Between the second and third steps of a toy's wheel drive, one free-running gear takes motion from a 12-tooth nylon pinion and passes it to a 40-tooth nylon gear. Both turn about an axle 12.85 mm from this gear's fixed 2 mm steel pin. All are module 0.5; the steps are 12 to 39 and 11 to 40, and the mates have profile shifts of +0.35 and -0.2. Measured along the pin from the inner thrust face, the outer thrust face is at 8.9 mm, the 12-tooth pinion ends at 3.6 mm and the 40-tooth gear's teeth span 4.4 to 7.7 mm. The third step carries up to 3.5 N at the teeth, at about 760 rpm, in grease. The toy sells 100,000 a year with four drives each.

Both steps share one centre distance, 0.1 mm above the standard 12.75 mm. The shifts must therefore add up to 0.2 in each mesh: -0.15 on the 39-tooth wheel and +0.4 on the 11-tooth pinion. The positive shift also thickens the small pinion, which keeps 1.27 mm between root and bore.

I mould it in acetal, which runs on the steel pin and against nylon. The bore is 2.1 mm, for 0.1 mm of play. The length of 8.5 mm leaves 0.4 mm of end play.

The wheel is 2.2 mm wide and the pinion 5.7 mm long, so the pinion spans the whole width of the 40-tooth gear. A recess 0.9 mm deep thins the wheel to a 1.3 mm web, which cools more evenly with the teeth. It also gives the gate a place below the thrust face, where its stub cannot rub.

CAD program (build123d, mm):

```python
"""Compound gear. z = 0 is its inner end, 0.2 mm outward of the inner thrust face with the end play shared equally, and z points outward.

PIN_SEAT, OUTER_SEAT and COMPOUND_FROM count outward from the toy's middle, where the inner thrust face is at 24 mm."""

from functools import cache
from math import acos, cos, degrees, pi, radians, sin, tan
from build123d import *

RIB_DRAFT = 0.6
GAP = 0.1
MODULE, PRESSURE_ANGLE, THINNING = 0.5, 20, 0.05
PINION_ADDENDUM, WHEEL_ADDENDUM = 0.9, 1.05  # the teeth stay in mesh with all bearing play taken up
MIDDLE_TEETH = 12
WHEEL_TEETH = 39
WHEEL_SHIFT = -0.15
LAST_TEETH = 11
LAST_SHIFT = 0.4
GEAR_PIN_D = 2
PIN_SEAT = (21.4, 24)
OUTER_SEAT = 32.9
END_PLAY = 0.2
FRONT = Plane.XZ.location  # x to the right, y up, z forward


def slope(angle):
    return tan(radians(angle))


def polar(r, angle):
    return r * cos(radians(angle)), r * sin(radians(angle))


def outline(corners, radius=0):
    with BuildSketch() as sketch:
        Polygon(*corners, align=None)
        if radius:
            fillet(sketch.vertices(), radius)
    face = sketch.face()
    return face if face.normal_at().Z > 0 else -face


def turned(*corners):
    """A solid of revolution about z through corners (radius, z)."""
    return Solid.revolve(FRONT * outline(corners), 360, Axis.Z)


def boss(d, tip, root, draft=RIB_DRAFT):
    """A boss or core pin: d across at its tip, thicker toward its root."""
    return turned((0, tip), (d / 2, tip), (d / 2 + abs(root - tip) * slope(draft), root), (0, root))


def pitch_r(teeth):
    return MODULE * teeth / 2


def tooth_angle(teeth, shift, r):
    """Half the angle, in radians, that an involute tooth spans at radius r."""
    involute = lambda a: tan(a) - a
    base = pitch_r(teeth) * cos(radians(PRESSURE_ANGLE))
    thick = MODULE * (pi / 2 + 2 * shift * slope(PRESSURE_ANGLE)) - THINNING
    return thick / (2 * pitch_r(teeth)) + involute(radians(PRESSURE_ANGLE)) - involute(acos(min(base / r, 1)))


def root_r(teeth, shift):
    return pitch_r(teeth) + MODULE * (shift - 1.25)


@cache
def spur(teeth, shift):
    """The outline of a spur gear, with a tooth on +x."""
    root, tip = root_r(teeth, shift), pitch_r(teeth) + MODULE * (shift + (PINION_ADDENDUM if teeth <= MIDDLE_TEETH else WHEEL_ADDENDUM))
    start = max(pitch_r(teeth) * cos(radians(PRESSURE_ANGLE)), root)
    at = lambda k, side, r: polar(r, 360 * k / teeth + side * degrees(tooth_angle(teeth, shift, r)))
    with BuildSketch() as gear:
        with BuildLine():
            edges = []
            for k in range(teeth):
                edges += [Edge.make_three_point_arc(*(at(k, side, r) for r in (start, (start + tip) / 2, tip))) for side in (-1, 1)]
                edges += [Edge.make_line(at(k, -1, tip), at(k, 1, tip)), Edge.make_line(at(k, 1, root), at(k + 1, -1, root))]
                edges += [Edge.make_line(at(k, side, root), at(k, side, start)) for side in (-1, 1) if start > root]
            add(edges)
        make_face()
    return gear.sketch


def bore(d, z0, z1, lead=0.25):
    """A through bore with a lead-in at both ends."""
    return turned((0, z0), (d / 2 + lead, z0), (d / 2, z0 + lead), (d / 2, z1 - lead), (d / 2 + lead, z1), (0, z1))


COMPOUND_FROM = PIN_SEAT[1] + END_PLAY
COMPOUND_L = OUTER_SEAT - END_PLAY - COMPOUND_FROM
COMPOUND_WHEEL, COMPOUND_RECESS = (0.6, 2.8), 0.9

low, high = COMPOUND_WHEEL
rim = root_r(WHEEL_TEETH, WHEEL_SHIFT) - 1.3
with BuildPart() as gear:
    extrude(Pos(0, 0, low) * spur(WHEEL_TEETH, WHEEL_SHIFT), high - low, dir=(0, 0, 1))
    add(boss(2 * rim - 0.3, low + COMPOUND_RECESS, low, 10), mode=Mode.SUBTRACT)
    add(boss(4.2, 0, high, 3))
    extrude(Pos(0, 0, high) * spur(LAST_TEETH, LAST_SHIFT), COMPOUND_L - high, dir=(0, 0, 1))
    add(bore(GEAR_PIN_D + GAP, 0, COMPOUND_L), mode=Mode.SUBTRACT)

result = gear.part
```
